- Holds the eye through which welding wire leaves a spool on its way to the feeder.
- Carrier: an upright steel plate, 8 mm thick. Its outer face is z = 0. From the origin on that face, x runs outward and leaves the plate after about 50 mm.
- Eye: centre at x = 322, y = 24, z = 68 mm, axis along x. It takes a nylon bush of 16 mm with a 24 mm flange on the outer face, a coupling, and its nut on the inner face with a nylon washer of 24 mm, 2.5 mm thick, under it. The wire, its coupling and the nut are live, so bush and washer must keep them off the part.
- Keep clear of the spool: radius 150 mm about x = 105, y = 130, from z = 59 to 159. A guard disc of 256 mm lies below it from z = 52.
- Load: allow 50 N at the eye in any direction, from the hose.
- Workshop air, spatter, people brushing past.
- 400 needed yearly.

The eye sits out beyond the spool and faces along the arm. One strip with one square bend reaches it, so the part is laser-cut from 6 mm S235 and folded on a brake. Mild steel also welds directly to the carrier plate.

The strip is 86 mm wide and lies flat under the guard disc. At its root, 50 N × 322 mm = 16 N m over a section modulus of 86 × 6²/6 = 516 mm³ gives 31 MPa.

The bend's inner radius equals the thickness. The tab beyond it rises to 165 mm and narrows along a slanted edge. It stands well outside the spool's rim. Its 16.4 mm hole lets the bush slip in and leaves room for the 24 mm flange and, on the inner face, for the washer that insulates the nut.

The long cut edges are broken by 0.4 mm, because people brush past them. The square end is left sharp for the weld.

The model, in build123d:

```python
"""Guide arm."""

from build123d import *

BREAK = 0.4


def shape(points):
    """A face through corners (x, y) or (x, y, radius)."""
    face = Face(Wire.make_polygon([p[:2] for p in points]))
    for x, y, radius in (p for p in points if len(p) > 2 and p[2]):
        face = face.fillet_2d(radius, [face.vertices().sort_by_distance((x, y, 0))[0]])
    return face if face.normal_at().Z > 0 else -face


def oblong(x0, y0, x1, y1, radius=0):
    return shape([(x0, y0, radius), (x1, y0, radius), (x1, y1, radius), (x0, y1, radius)])


def prism(face, z0, z1):
    return Solid.extrude(Pos(0, 0, z0) * face, (0, 0, z1 - z0))


def disc(d, about=(0, 0)):
    return Pos(*about) * Face(Wire.make_circle(d / 2))


GUIDE_T, GUIDE_L, GUIDE_W, GUIDE_TAB, GUIDE_EYE = 6, 322, 86, 165, (24, 68)
GUIDE_SLANT = ((GUIDE_W / 2, 16), (-32, GUIDE_TAB - 2 * GUIDE_T))  # the tab's slanted edge
EYE_BUSH_D = 16


def pierced(outline, *holes):
    """A flat with round holes, each (diameter, places)."""
    return outline - [disc(d, p) for d, points in holes for p in points]


def flange(frame, length, outline, thickness, radius):
    """A flange bent up by 90 degrees round an inner radius. frame: the bend starts on its x axis, the sheet
    lies on z = 0 at y < 0; outline: the flange beyond the bend, with y counted from the bend's end."""
    outer = radius + thickness
    quarter = (disc(2 * outer) - disc(2 * radius)) & oblong(0, -2 * outer, 2 * outer, 0)
    add(frame * Pos(length[0], 0, outer) * Location(Plane.YZ) * prism(quarter.face(), 0, length[1] - length[0]))
    add(frame * Pos(0, outer, outer) * Rot(90, 0, 0) * prism(outline.face(), 0, thickness))


def guide_parts():
    end = GUIDE_L - 2 * GUIDE_T
    tab = shape([(-GUIDE_W / 2, 0), (GUIDE_W / 2, 0), GUIDE_SLANT[0], (*GUIDE_SLANT[1], 4), (-GUIDE_W / 2, GUIDE_TAB - 2 * GUIDE_T, 4)])
    return oblong(0, -GUIDE_W / 2, end, GUIDE_W / 2), [(Pos(end, 0) * Rot(0, 0, -90), (-GUIDE_W / 2, GUIDE_W / 2), pierced(tab, (EYE_BUSH_D + 0.4, [(-GUIDE_EYE[0], GUIDE_EYE[1] - 2 * GUIDE_T)])))]


def folded(parts, thickness, radius):
    with BuildPart() as sheet:
        extrude(parts[0], amount=thickness, dir=(0, 0, 1))
        for frame, length, outline in parts[1]:
            flange(frame, length, outline, thickness, radius)
    return sheet.part


def guide_edges(arm):
    """The cut edges along both sides of the arm and its tab; its square end is welded."""
    broad = [face for face in arm.faces() if face.bounding_box().size.Y > GUIDE_W - 1 and face.center().X > 0]
    return [edge for face in broad for edge in face.outer_wire().edges() if edge.bounding_box().size.Y < GUIDE_W - 1]


with BuildPart() as arm:
    add(folded(guide_parts(), GUIDE_T, GUIDE_T))
    chamfer(guide_edges(arm), BREAK)

result = arm.part
```
